The lower half of a take-out robot's arm: it slides 975 mm down out of the upper half and carries the wrist.

Datum: its lower end, on the centre line.

- Two rails on the front, 20 mm wide, 70 mm apart, 1,364 mm long, starting 98 mm up; M5 screws every 60 mm. They must lie parallel in one plane.
- Wrist: four M6 in the lower end, 46 × 76 mm.
- Belt grip: four M4, 33 mm apart, 1,474 and 1,498 mm up. Stop block on one side: four M6, 46 × 32 mm, centred 1,487 mm up.
- Cable chain's bracket on the back: four M5, 76 mm apart across and 100 mm in height, centred 1,403 mm up.
- Five hoses and two leads run down inside, in near the top and out above the wrist.
- Fully out, the wrist hangs 1,220 mm below the last guide. The load gives 71 N·m there, plus 90 N sideways when accelerating.
- Its weight counts double for the motor.
- 120 a year.

A long, light, hollow bar with solid metal where screws go is an extrusion. A die is worth it for some 180 m a year, and bar can't be hollowed over 1.5 m.

The section is 90 × 60 mm with 4 mm side walls. Thick corners, about 14 mm deep, take the rail screws, the wrist's end threads and the threads of the stop and the chain's bracket. The middle stays open for the hoses.

Its second moment is about 0.86 × 10⁶ mm⁴ without the rails and the land between them. The load's 71 N·m then bends it 0.9 mm over 1,220 mm, and 90 N another 0.9 mm while accelerating. Stress is only some 6 MPa; stiffness rules.

Extruded faces aren't flat enough for rails. The front is extruded 2 mm thicker, and both seats are milled down in one set-up, leaving a 50 mm land that locates the rails.

Two slots of 83 × 30 mm let hoses in and out, and a 25 mm hole serves the wrist's own lines. The bar is 1,513 mm long and anodised.

The part in build123d (millimetres):

```python
"""Second stage: the arm's lower half, z up from the middle of its lower end. The brief's front, with the rails, faces +x; FRONT below is -y."""

import math
from collections import namedtuple
from functools import cache
from build123d import *

UP, DOWN, RIGHT, LEFT, BACK, FRONT = (0, 0, 1), (0, 0, -1), (1, 0, 0), (-1, 0, 0), (0, 1, 0), (0, -1, 0)
UNDER = (Align.CENTER, Align.CENTER, Align.MAX)
SIDES = (-1, 1)
PITCH = {3: 0.5, 4: 0.7, 5: 0.8, 6: 1, 8: 1.25, 12: 1.75}
CLEAR = {3: 3.4, 4: 4.5, 5: 5.5, 6: 6.6, 8: 9, 10: 11}
Y_STROKE = 975
RAIL = {25: (23, 22, 16.6, 6, 7, 11, 9), 20: (20, 17.5, 14.6, 5, 6, 9.5, 8.5)}
BLOCK = {25: (40, 5.5, 48, 84, 58, 35, 35, 8), 20: (30, 4.6, 44, 77.5, 50.5, 36, 32, 6)}
RAIL_PITCH = 60
SEAT = 2  # each pair of rails lies on seats milled so deep in one set-up, against the land that is left between them
GUIDE_H, SMALL_GUIDE_H = BLOCK[25][0], BLOCK[20][0]
Z_RAIL_X = 100
BUFFER_L = 20
Teeth = namedtuple("Teeth", "pitch back land high root tip groove_w groove_deep")
HTD8 = Teeth(8, 1.5, 0.7, 3.2, 5.2, 2.8, 5.5, 3.5)
PULLEY_TURN = 240  # belt to one turn of any pulley
PULLEY_R = PULLEY_TURN / (2 * math.pi)
CARRIAGE_Y, PLATE_T = -570, 15
BEAM_NOSE = -300
X_RAIL_Y = 29
HOLDER_FACE = BEAM_NOSE - PLATE_T
STAGE_D = 60
STAGE1_W = 120
STAGE1_Z = 575
STAGE2_W = 90
STAGE2_L = 1513
STAGE2_Z = 457
STAGE1_X = HOLDER_FACE - GUIDE_H - STAGE_D / 2
STAGE2_X = STAGE1_X - STAGE_D - SMALL_GUIDE_H
STAGE_WALL = 4
STAGE_BOSS = 14
PORT_X = 23
PORT2_Y = 38
Y_RAIL_Y = 42
ARM_RAIL_Y = 35
ARM_RAIL_L = 1364
ARM_RAIL_Z = 780
ACCESS_D, FLUTES_X, SLOT, SLOT_Z, SIDE_HOLE = 9, (-22, -19, 19, 22), (83, 30), (55, 1423), (75, 25)
RETURN_X = -14
GRIP_ROWS = (-48, -24, 24, 48)
GRIP_HOLES = 33
ANCHOR_Z, ARM_GRIP_Z = 308, 1404  # the belt's two grips, above the lower end of the arm's upper half with the arm drawn in; the second is on this part
STAGE_STOP = (88, 52, 40)
STAGE_STOP_SCREWS = (2 * PORT_X, 32)
TOP_BRACKET_SCREWS = (1353, 1453)


def at(x=0, y=0, z=0, up=UP, along=None):
    """A place whose z points up and whose x points along."""
    return Location(Plane((x, y, z), x_dir=along or (BACK if abs(up[0]) > 0.9 else RIGHT), z_dir=up))


def grid(dx, dy, z=0):
    return [Pos(i * dx / 2, j * dy / 2, z) for i in SIDES for j in SIDES]


def each(frames, places):
    return [frame * place for frame in frames for place in places]


def drill(places, d, depth):
    with Locations(*places):
        Cylinder(d / 2, depth, align=UNDER, mode=Mode.SUBTRACT)


def tap(places, d, depth):
    """A blind thread, drilled three pitches deeper."""
    drill(places, d, depth)
    drill(places, d - PITCH[d], depth + 3 * PITCH[d])


def brick(x, y, z, mode=Mode.ADD):
    """A box between pairs of limits."""
    with Locations((min(x), min(y), min(z))):
        Box(abs(x[1] - x[0]), abs(y[1] - y[0]), abs(z[1] - z[0]), align=Align.MIN, mode=mode)


def about(size, middle=0):
    return middle - size / 2, middle + size / 2


def corners(points, radii):
    """A path with rounded corners, as (start, end) for straights and (start, middle, end) for arcs."""
    points = [Vector(p) for p in points]
    radii = radii if isinstance(radii, list) else [radii] * (len(points) - 2)
    path, last = [], points[0]
    for a, b, c, r in zip(points, points[1:], points[2:], radii):
        u, v = (a - b).normalized(), (c - b).normalized()
        half = math.radians(u.get_angle(v)) / 2
        if r == 0 or half > 1.57:
            path, last = path + [(last, b)], b
            continue
        start, end = b + u * (r / math.tan(half)), b + v * (r / math.tan(half))
        path += [(last, start)] * ((start - last).length > 1e-4) + [(start, b + (u + v).normalized() * (r / math.sin(half) - r), end)]
        last = end
    return path + [(last, points[-1])] * ((points[-1] - last).length > 1e-4)


def edges_of(path):
    return [Edge.make_line(*step) if len(step) == 2 else Edge.make_three_point_arc(*step) for step in path]


def outline(points, radii=0):
    """A face within points, with a radius for each corner."""
    radii = radii if isinstance(radii, list) else [radii] * len(points)
    start = (Vector(points[-1]) + Vector(points[0])) / 2
    face = Face(Wire(edges_of(corners([start, *points, start], radii)))).clean()
    return face if face.normal_at().Z > 0 else -face


def slots(places, length, width, depth):
    with Locations(*places):
        add(Solid.extrude(outline([(i * length / 2, j * width / 2) for i, j in ((1, 1), (-1, 1), (-1, -1), (1, -1))], width / 2), (0, 0, -depth)), mode=Mode.SUBTRACT)


STAGE1 = Pos(STAGE1_X, CARRIAGE_Y, STAGE1_Z)
STAGE2 = Pos(STAGE2_X, CARRIAGE_Y, STAGE2_Z)


def seen_from(frame, places):
    return each([frame.inverse()], places)


def rail_holes(length):
    count = int((length - 16) // RAIL_PITCH) + 1
    return [Pos((k - (count - 1) / 2) * RAIL_PITCH, 0, 0) for k in range(count)]


ARM_RAILS = [STAGE2 * at(STAGE_D / 2, s * ARM_RAIL_Y, ARM_RAIL_Z, RIGHT, UP) for s in SIDES]
Z_LAND, X_LAND, Y_LAND, ARM_LAND = (2 * apart - RAIL[size][0] for apart, size in ((Z_RAIL_X, 25), (X_RAIL_Y, 25), (Y_RAIL_Y, 25), (ARM_RAIL_Y, 20)))
STAGE_STOP_Z = STAGE2_L - STAGE_STOP[1] / 2
STAGE_STOPS = [STAGE1 * at(0, STAGE1_W / 2, STAGE2_Z - STAGE1_Z + STAGE_STOP_Z - Y_STROKE - BUFFER_L - STAGE_STOP[1], BACK, LEFT), STAGE2 * at(0, STAGE2_W / 2, STAGE_STOP_Z, BACK, RIGHT)]
GRIP_SCREWS = [Pos(x, s * GRIP_HOLES / 2, 0) for x in GRIP_ROWS for s in SIDES]
HOSE_SLOTS = [at(0, -STAGE2_W / 2, z, FRONT, UP) for z in SLOT_Z]
ANCHOR, ARM_GRIP = (STAGE1 * at(RETURN_X + s * (PULLEY_R - HTD8.land), 0, z, (s, 0, 0), UP) for s, z in ((1, ANCHOR_Z), (-1, ARM_GRIP_Z)))
TOP_BRACKET_HOLES = [at(-STAGE_D / 2, s * PORT2_Y, z, LEFT) for s in SIDES for z in TOP_BRACKET_SCREWS]


def mirrored(half):
    return half + [(x, -y) for x, y in half[::-1]]


def stage_seats(land, rail_z, w, length):
    """What is milled off a stage's face beside and beyond the land between its rails, as limits in y and z."""
    low, high = about(ARM_RAIL_L, rail_z)
    return [((s * land / 2, s * w / 2), (0, length)) for s in SIDES] + [(about(w), (0, low)), (about(w), (high, length))]


def second_stage_section():
    """As extruded, before its seats are milled."""
    d, w, t, b = STAGE_D / 2, STAGE2_W / 2, STAGE_WALL, STAGE_BOSS
    with BuildSketch() as section:
        add(outline(mirrored([(d + SEAT, w), (-d, w)]), [1, 2, 2, 1]))
        add(outline(mirrored([(d - t, w - b - 1), (d - b, w - b - 1), (d - b, w - t), (b - d, w - t), (b - d, w - b - 1), (t - d, w - b - 1)]), 0.8), mode=Mode.SUBTRACT)
        with Locations(*[(x, s * w) for x in FLUTES_X for s in SIDES]):
            Rectangle(1.2, 1.2, mode=Mode.SUBTRACT)
    return section.sketch


@cache
def make_second_stage():
    with BuildPart() as stage:
        extrude(second_stage_section(), STAGE2_L)
        for y, z in stage_seats(ARM_LAND, ARM_RAIL_Z, STAGE2_W, STAGE2_L):
            brick(about(SEAT, (STAGE_D + SEAT) / 2), y, z, Mode.SUBTRACT)
        drill(seen_from(STAGE2, each(STAGE_STOPS[1:], grid(*STAGE_STOP_SCREWS))), 6, STAGE_BOSS + 1)
        tap(seen_from(STAGE2, each(ARM_RAILS, rail_holes(ARM_RAIL_L))), 5, 13)
        tap(TOP_BRACKET_HOLES, 5, 11)
        tap(each([at(up=DOWN)], grid(2 * PORT_X, 2 * PORT2_Y)), 6, 16)
        grip = [at(-STAGE_D / 2, p.position.Y, p.position.Z, LEFT) for p in seen_from(STAGE2, each([ARM_GRIP], GRIP_SCREWS[:4]))]
        drill(grip, CLEAR[4], STAGE_D)
        drill(grip, ACCESS_D, STAGE_WALL)
        slots(HOSE_SLOTS, *SLOT, STAGE_WALL)
        drill([at(-STAGE_D / 2, 0, SIDE_HOLE[0], LEFT)], SIDE_HOLE[1], STAGE_WALL)
    return stage.part


result = make_second_stage()
```
